- Job: carry and drive one rear twin wheel of a sewer crawler. Distances run outward from the crawler's centre plane.
- Two 6002 bearings (15 x 32 x 9) sit at 33 to 42 and 52 to 61 mm.
- Between them a drive gear, bore 15, has its teeth at 43 to 51. A 1 mm boss on it reaches the inner bearing. It is driven by a 5 x 5 x 8 square-ended key.
- Two lip seals for a 15 mm shaft run at 62.5 to 68.5, with grease between them.
- The wheel hub, bore 15, starts at 69 and stops against the axle's end at 90. A 4 mm cross pin at 72 drives it, and an M6 screw reaching 9.2 mm into the axle holds it on.
- Load: 170 N at 143 mm, when the outer tyre stands alone; torque 7.8 N m, peak 12.
- Water and grit outside at up to 10 bar.
- 240 a year.

The outer tyre overhangs the outer bearing by 143 - 56.5 = 86.5 mm, so 170 N bends the axle with 14.7 N m. On a full 15 mm section that is 44 MPa. The cross pin's hole weakens the axle more, to about 66 MPa under 170 N x 71 mm. Both are low, so the bearings' bore can set the diameter.

I turn it from 420 stainless, which resists sewage and takes a hard skin. Bearing seats and seal track are induction hardened and ground. The seats are 15.006 for a press fit. From 61 mm outward the shaft drops to 14.96, so the outer bearing, seals and hub pass over it freely.

A 20 mm collar, 0.9 thick, separates the gear from the outer bearing and locates both. The key's seat is 3 deep, with 8 mm of straight side so that the square-ended key bears on its full length: 12 N m gives 1,600 / (8 x 3) = 67 MPa. The key stands only 2 mm into the gear, so the pressure is highest there: 1,600 / (8 x 2) = 100 MPa, still low for steel. The M6 hole ends short of the cross pin's hole.

CAD program (build123d, mm):

```python
"""Rear axle."""

from functools import cache
from math import cos, radians, sin, sqrt, tan
from build123d import *

PITCH = {2: 0.4, 2.5: 0.45, 3: 0.5, 4: 0.7, 5: 0.8, 6: 1.0}  # ISO 261, coarse
DRILL_POINT = 140
BEARINGS = {"688": (8, 16, 5, 10.6), "7902": (15, 28, 7, 19.2), "6002": (15, 32, 9, 20.5)}  # bore, outside, width, inner ring
JOURNAL = 0.006  # k5 bearing seats stand so much over size
HUB_WEB = 5
HUB_WASHER = 1.8
HULL_W = 104
SPUR_W = 8
GEAR_FLOOR = 42
AXLE_D = 15
AXLE_END = 90
AXLE_COLLAR_D = 20
DRIVE_PIN_AT = 72
GEAR_KEY = (5, 8, 3, 2.3)
INNER_SEAT = GEAR_FLOOR - BEARINGS["6002"][2]
GEAR_MID = (GEAR_FLOOR + HULL_W / 2) / 2


def polar(radius, angle, centre=(0, 0)):
    return centre[0] + radius * cos(radians(angle)), centre[1] + radius * sin(radians(angle))


def facing(point, normal, x_dir):
    return Location(Plane(origin=point, x_dir=x_dir, z_dir=normal))


def trace(corners):
    """Runs (start, end, middle or None) round corners. A third number rounds the corner, or chamfers it if negative; a fourth reaches it on an arc of that radius."""
    runs, cuts = [], []
    for k, corner in enumerate(corners):
        before, here, after = (Vector(*corners[(k + step) % len(corners)][:2]) for step in (-1, 0, 1))
        size = corner[2] if len(corner) > 2 else 0
        back, on = (before - here).normalized(), (after - here).normalized()
        half = radians(back.get_angle(on)) / 2
        reach = size / tan(half) if size > 0 else -size
        middle = here + (back + on).normalized() * (size / sin(half) - size) if size > 0 else None
        cuts.append((here + back * reach, here + on * reach, middle))
    for k, (start, end, middle) in enumerate(cuts):
        last, bulge = cuts[k - 1][1], None
        if len(corners[k]) > 3:
            chord, radius = start - last, corners[k][3]
            bulge = (last + start) / 2 + chord.cross(Vector(0, 0, 1)).normalized() * (radius - sqrt(radius**2 - chord.length**2 / 4))
        runs += [(last, start, bulge), (start, end, middle)]
    return [run for run in runs if (run[1] - run[0]).length > 1e-6]


def outline(corners):
    """A sketch through the corners."""
    with BuildSketch() as sketch:
        with BuildLine():
            for start, end, middle in trace(corners):
                Line(start, end) if middle is None else ThreePointArc(start, middle, end)
        make_face()
    return sketch.sketch


def section(corners):
    """The half section (radius, height) of a round piece."""
    return Plane.XZ * outline(corners)


@cache
def turned(corners):
    with BuildPart() as tool:
        revolve(section(list(corners)), Axis.Z)
    return tool.part


class Bore(BasePartObject):
    """A hole below the workplane, by its steps (diameter, depth), with a lead-in chamfer; it clears all that stands above its mouth up to above."""

    def __init__(self, *steps, lead=0, above=0, point=False):
        wall, top = [(0, above)], above
        for diameter, depth in steps:
            wall += [(diameter / 2, top), (diameter / 2, -depth)]
            top = -depth
        if lead:
            wall[1:2] = [(steps[0][0] / 2 + lead, above), (steps[0][0] / 2, above - lead)]
        wall.append((0, top - point * steps[-1][0] / 2 / tan(radians(DRILL_POINT / 2))))
        super().__init__(turned(tuple(wall)), mode=Mode.SUBTRACT)


class TappedHole(Bore):
    """A blind thread for a screw that goes in by this much, with room for the tap."""

    def __init__(self, thread, screw_depth):
        pitch = PITCH[thread]
        super().__init__((thread, screw_depth + 1.6 * pitch), (thread - pitch, screw_depth + 3.4 * pitch), point=True)


UP = (0, 0, 1)


def radial(angle, radius, z=0):
    """A workplane that looks away from a round piece's axis, its x along that axis."""
    return facing((*polar(radius, angle), z), (*polar(1, angle), 0), UP)


AXLE_SEAT_D = AXLE_D + JOURNAL
AXLE_STUB_D = AXLE_D - 0.04
AXLE_COLLAR = (GEAR_MID + SPUR_W / 2, HULL_W / 2 - 0.1)
AXLE_STUB = HULL_W / 2 + BEARINGS["6002"][2]
AXLE_BODY = [(AXLE_SEAT_D / 2, AXLE_COLLAR[0]), *[(AXLE_COLLAR_D / 2, y) for y in AXLE_COLLAR], (AXLE_SEAT_D / 2, AXLE_COLLAR[1]),
             (AXLE_SEAT_D / 2, AXLE_STUB), (AXLE_STUB_D / 2, AXLE_STUB), (AXLE_STUB_D / 2, AXLE_END, -0.8), (0, AXLE_END)]
REAR_AXLE = [(0, INNER_SEAT), (AXLE_SEAT_D / 2, INNER_SEAT, -0.5), *AXLE_BODY]


def key_seat(key, diameter, at):
    """A sketch of a key's seat, on the +x side of a shaft: the square-ended key bears on all its length."""
    with BuildSketch(Plane(radial(0, diameter / 2 - key[2], at))) as sketch:
        SlotCenterToCenter(key[1], key[0])
    return sketch.sketch


def axle(profile):
    with BuildPart() as shaft:
        revolve(section(profile), Axis.Z)
        extrude(key_seat(GEAR_KEY, AXLE_D, GEAR_MID - 0.5), AXLE_D / 2, mode=Mode.SUBTRACT)
        with Locations(radial(0, AXLE_D / 2, DRIVE_PIN_AT)):
            Bore((4, AXLE_D + 1), above=1)
        with Locations((0, 0, AXLE_END)):
            TappedHole(6, 16 - HUB_WEB - HUB_WASHER)
    return shaft.part


with BuildPart() as shaft:
    add(axle(REAR_AXLE))

result = shaft.part
```
